Hard fingertips let smooth things slip. This part gives a prosthetic middle finger a surface that holds a 0.5 kg bottle.

It sits in an oval pocket in the PLA fingertip, 25 mm along the finger and 11.5 mm across, with a flat floor about 3.6 mm under the finger's skin at mid-length. The skin round the pocket is curved both ways. From 0.6 to 7.8 mm from the pocket's rear end, the floor is open over a bay where the finger's tendon turns. The line there must stay free to move and to be replaced.

The part must touch the object before the hard skin does, and bear 7.5 N. It wears, so a clinic must be able to change it with hand tools and ordinary glue. It is used at 0 to 40 °C and in light rain. 100 are fitted each year, plus spares.

Grip calls for a soft face, and replacement calls for a piece that ordinary glue holds. TPU gives both. For some 100 a year a mould would not pay, so it is printed solid, with the flat glued back on the bed and no supports.

The outline is 24.6 × 11.1 mm, which leaves 0.2 mm of play all round. The outer face repeats the finger's own curve but stands 0.7 mm above it, so the rubber meets the object first. That makes the pad about 4.3 mm thick in the middle. The exposed edge is rounded to 0.6 mm, so that it does not catch and peel.

The back is plain and flat, and bridges the tendon's bay. Glue goes only on the floor ahead of the bay, which keeps the line free. At 7.5 N the pad is lightly loaded: even on a quarter of its roughly 250 mm² the pressure is about 0.1 MPa.

The part in build123d (millimetres):

```python
"""Middle grip.

The origin is the middle of the pocket's floor. X points toward the fingertip and Z out of the pad, so the pocket's rear end is at X = -12.5.
"""

import math
from functools import cache
from typing import NamedTuple
from build123d import *

FULLNESS, SECTION_STEP = 2.4, 3.5  # of a digit's sections: 2 would be an ellipse
BAY_DEPTH = 3
DEEP_BAY = 4.5
GRIP_PROUD, GRIP_SUNK, GRIP_EDGE_R, GLUE_GAP = 0.7, 3.2, 0.6, 0.2  # GRIP_SUNK: from the point that a digit's grip gives, about 0.4 under the middle finger's skin, to the pocket's floor


class Digit(NamedTuple):
    at: tuple  # the middle of its first hinge
    angles: tuple  # fan, droop, roll
    base: float  # from the first hinge to the second
    rows: list  # sections: x, y, z, width, height
    dome: float  # length of the rounded tip
    grip: tuple  # x, y, z of a point near the skin at the middle of the pocket, then the pocket's slope, twist, length and width
    lane: int  # its tendon's place in the row of five
    way: list  # of its tendon through the back of the palm
    tendon_z: float  # height of its tendon's channel at the knuckle
    fist: tuple  # its joints' angles at full flexion of the wrist
    bay: float = BAY_DEPTH  # under the floor of its grip's pocket


DIGITS = {
    "Thumb": Digit((-53, -69.5, -10.5), (-82, 46, -74), 0,
                   [(-10, 0.5, 2.6, 26, 27.5), (0, 0, -0.2, 23, 24.5), (10, 0, -3.5, 22, 24.5), (19.5, 0.5, -6.4, 22, 24), (27.5, 0.5, -8.9, 22, 22.5),
                    (35, 1, -12.5, 21, 21), (43, 1.5, -15.8, 21, 19), (50.5, 2, -17.8, 20, 17.5), (56.5, 2, -18.8, 18.5, 15)],
                   9, (44, -0.3, -24.1, 7, -15, 34.5, 14), -2, [(-24.5, -25.5, 31.5), (-44, -42.5, 21), (-53.5, -56, 3.5)], -4.2, (88,)),
    "Index": Digit((-121.5, -26.5, 33.5), (-3, 3, 8), 29.5,
                   [(-12, 0, 0.5, 24, 25), (0, 0, 0.5, 24, 24.5), (15, 0, 0.5, 23.5, 23.5), (29.5, 0, 0, 22, 21.5), (37.5, 0, 0, 21.5, 20),
                    (46, 0, -0.5, 21, 18.5), (54, -0.5, -2.8, 20.5, 17.5), (62, -1, -5.8, 20, 16.5), (70.5, -1.5, -7.8, 17, 12.5)],
                   7.5, (60, -1, -13.5, 10, 0, 22, 11.5), -1, [(-38, -14, 37), (-66, -19.5, 40.5), (-93, -24.5, 36.5)], -4.7, (60, 49)),
    "Middle": Digit((-124.5, 2.5, 33.5), (5, 3, 5), 32,
                    [(-12, 0, 1.5, 23, 25), (0, 0, 1.5, 22.5, 24.5), (16, 0, 1.5, 22.5, 24), (32, 0, 2, 22, 22), (42, 0, 2, 21, 19.5),
                     (52.5, -0.5, 1.8, 20, 18.5), (62.5, -1, -1, 19, 16), (73, -1.5, -5.5, 19, 15.5), (83, -2.5, -8.5, 16.5, 12.5)],
                    6.5, (71, -1.5, -12.5, 17, 0, 25, 11.5), 0, [(-38, 0.5, 37.5), (-66, 1, 41), (-95, 1.5, 36.5)], -4.4, (66, 53), DEEP_BAY),
    "Ring": Digit((-119.5, 29, 26.5), (15, 2, 1), 29.5,
                  [(-12, 0, 0.5, 20.5, 21), (0, 0, 0.5, 20, 19.5), (14.5, 0, 0, 19.5, 18), (29.5, 0, -0.8, 19, 17), (38.5, 0, -1, 18, 16),
                   (47.5, 0.5, -2.3, 18, 15), (57, 1.5, -6.5, 17.5, 14.5), (66, 2.5, -11.5, 17.5, 14), (75.5, 3.5, -15.2, 15.5, 11.5)],
                  7, (64, 2.3, -17.7, 21, 0, 25, 10.5), 1, [(-38, 13.5, 34.5), (-66, 19, 35.5), (-92, 24, 30)], -4.4, (64, 54)),
    "Little": Digit((-105.5, 54.5, 20), (29, 6, 0), 26.5,
                    [(-12, 0, -0.7, 16.5, 17), (0, 0, -0.7, 16.5, 16), (13, 0, -0.7, 16, 15.5), (26.5, 0, -1.2, 16, 14.5), (32, 0, -2, 15.5, 13.5),
                     (37, 0.5, -3, 15.5, 13), (42, 1, -5.5, 15, 12.5), (47, 1.5, -8.8, 14, 11.5), (52.5, 2.3, -12, 12.5, 10)],
                    6, (46, 1.5, -14.5, 25, 0, 15, 9), 2, [(-34, 25, 27.5), (-58, 34.5, 25), (-80, 43.5, 21)], -3.9, (59, 52)),
}


def oval(width, height, count):
    """Points round a digit's section (y, z), starting on its back."""
    turns = [2 * math.pi * k / count for k in range(count)]
    power = lambda v: math.copysign(abs(round(v, 9)) ** (2 / FULLNESS), v)
    return [(-width / 2 * power(math.sin(t)), height / 2 * power(math.cos(t))) for t in turns]


@cache
def digit_skin(name):
    """A digit's whole outer body: its segments, hinges and grip are cut from it."""
    rows, dome = DIGITS[name].rows, DIGITS[name].dome
    xs = [row[0] for row in rows]
    spine, sizes = (Edge.make_spline([(row[0], *row[k:k + 2]) for row in rows], parameters=xs) for k in (1, 3))
    count = round(spine.length / SECTION_STEP)
    sections = [(spine @ (k / count), spine % (k / count), *tuple(sizes @ (k / count))[1:]) for k in range(count + 1)]
    for turn in map(math.radians, (22, 42, 59, 73, 86)):
        sections.append((spine @ 1 + (spine % 1) * dome * math.sin(turn), spine % 1, *(size * math.cos(turn) for size in rows[-1][3:])))
    wires = []
    for at, way, width, height in sections:
        plane = Plane(at, Vector(0, 0, 1).cross(way), way)
        wires.append(Wire([Edge.make_spline([plane.from_local_coords(p) for p in oval(width, height, 8)], periodic=True, parameters=list(range(9)))]))
    return Solid.make_loft(wires)


def grip_place(name):
    """On the floor of a grip's pocket, with Z pointing out of the pad."""
    x, y, z, slope, twist, _, _ = DIGITS[name].grip
    return Pos(x, y, z) * Rot(Y=slope) * Rot(X=180 + twist) * Pos(0, 0, -GRIP_SUNK)


name = "Middle"

length, width = DIGITS[name].grip[5:]
with BuildPart() as pad:
    with BuildSketch():
        SlotOverall(length - 2 * GLUE_GAP, width - 2 * GLUE_GAP)
    extrude(amount=2 * GRIP_SUNK)
    add(Pos(0, 0, GRIP_PROUD) * grip_place(name).inverse() * digit_skin(name), mode=Mode.INTERSECT)
    fillet(pad.edges().filter_by(lambda edge: min((edge @ 0).Z, (edge @ 1).Z) > 0 and edge.geom_type == GeomType.BSPLINE), GRIP_EDGE_R)

result = pad.part
```
